- Keeps leaves, stones and spray out of the front of an electronics tower.
- The opening is framed by two posts of 30 mm slotted profile, 318 mm high, centres 430 mm apart. Their forward slots take M5 nuts at any height.
- M8 screws cross each post 15 mm from its top and bottom, midway through its depth. They start 11 mm behind its front face and the slot is 9 mm deep, so they pass behind the nuts.
- These screws hold two beams of the same profile between the posts, one at the top and one at the bottom, flush with the posts in front.
- Side panels 1 mm thick lie on the posts' outer faces; their front edges should not stay bare.
- No load but wind, twigs and hands. It is taken off to reach the equipment.
- Ten a year, and every gram this high up counts.

With no real load, a light sheet that springs back from a hand will do: 1 mm 5052, laser-cut and left flat. It weighs 462 × 318 × 1 mm × 2.7 g/cm³ = 0.4 kg. Folded edges would stiffen it, but the posts and beams already back all four edges. Between them 400 × 258 mm lie free, and there a hand does bow it: 50 N in the middle give at most 0.0155 × 50 N × (258 mm)² / 6550 N mm = 8 mm. The stress is some 75 MPa, well under the sheet's yield point of about 160 MPa, so it springs back.

The posts are 460 mm wide over all. I make the panel 462, so that it also covers the edges of the two side panels. Its height is the posts' own 318 mm, and the corners are rounded by 1.5 mm for the hands that take it off.

Four 5.5 mm holes lie over the posts' centre lines, 60 mm from top and bottom. The M8 screws that cross the posts' ends pass behind the slots and leave the height free; at 60 mm the edge between the two screws of a post stays under 200 mm.

The model, in FreeCAD:

```python
"""Lower front panel."""

import FreeCAD as App
import Part
from FreeCAD import Vector

CLEAR = {2.5: 2.9, 3: 3.4, 4: 4.5, 5: 5.5, 6: 6.6, 8: 9}
POST = 30
PANEL_T = 1
LOWER_W = 460
LOWER_H = 318
PANEL_SCREW_INSET = 60


def front_panel_screws(width, height):
    return [(a * (width - POST) / 2, b * (height / 2 - PANEL_SCREW_INSET)) for a in (-1, 1) for b in (-1, 1)]


def front_panel(width, height):
    full_width = width + 2 * PANEL_T
    panel = Part.makeBox(full_width, height, PANEL_T, Vector(-full_width / 2, -height / 2, 0))
    corners = [e for e in panel.Edges if e.BoundBox.ZLength > PANEL_T / 2]
    panel = panel.makeFillet(1.5, corners)
    holes = [Part.makeCylinder(CLEAR[5] / 2, PANEL_T + 2, Vector(x, y, -1))
             for x, y in front_panel_screws(width, height)]
    return panel.cut(holes)


def make_lower_front_panel():
    return front_panel(LOWER_W, LOWER_H)


result = make_lower_front_panel()
Part.show(result)
```
